Behind a robot's 10 inch touch screen, something has to pull the screen against a foam gasket on the front of its housing. The screen has four M4 threads in its flat back, on a 75 x 75 mm square. The housing's two side walls, of 2 mm aluminium sheet, stand 244 mm apart, with the screen midway between them. Squeezing the gasket from 3 to 2 mm takes about 200 N, which must stay even across the screen. Make 200 a year, for dry indoor use.

Stiffness decides this part. The gasket is squeezed by only 1 mm, so the plate must give far less than that.

A flat 2 mm strip, 100 mm wide and held at both walls, would bow about 11 mm under 200 N. Folding 15 mm flanges along both long edges raises its second moment of area from 67 to about 3,100 mm⁴, and the bow falls to 0.25 mm. The two folds need no special tool.

It is laser-cut from 5052 aluminium, the same family as the walls, so its 244 mm length can be welded between them. Welding moves things, so the four holes are 5.5 mm for M4 screws. That gives 0.75 mm each way to centre the screen before tightening. The flanges point away from the screen, whose back lies flat on the web.

CAD program (OpenSCAD, mm):

```openscad
// Head plate. A channel, stiff enough to draw the screen onto its gasket.

$fn = 96;

SKIN = 2;
MAST_W = 248;
VESA = 75;  // VESA 75 pattern on the screen's back
HEAD_PLATE_H = 100;
HEAD_FLANGE = 15;
CLEAR_5 = 5.5;  // clearance hole for M5
BEND = SKIN;  // radius inside the bends
eps = 0.01;

// The corners of a rectangle of holes.
module grid(dx, dy) {
    for (x = [-dx / 2, dx / 2], y = [-dy / 2, dy / 2])
        translate([x, y]) children();
}

// A block with its top at y = 0 and its two upper corners rounded.
module rounded_top(width, height, r) {
    hull() {
        for (x = [-1, 1])
            translate([x * (width / 2 - r), -r]) circle(r);
        translate([-width / 2, -height]) square([width, height - r]);
    }
}

// The section of the folded sheet, flanges down.
module channel() {
    difference() {
        rounded_top(HEAD_PLATE_H, HEAD_FLANGE, BEND + SKIN);
        translate([0, -SKIN])
            rounded_top(HEAD_PLATE_H - 2 * SKIN, HEAD_FLANGE - SKIN + eps, BEND);
    }
}

difference() {
    rotate([90, 0, 90])
        linear_extrude(MAST_W - 2 * SKIN, center = true) channel();
    grid(VESA, VESA)
        translate([0, 0, -SKIN - eps])
            cylinder(h = SKIN + 2 * eps, d = CLEAR_5);
}
```
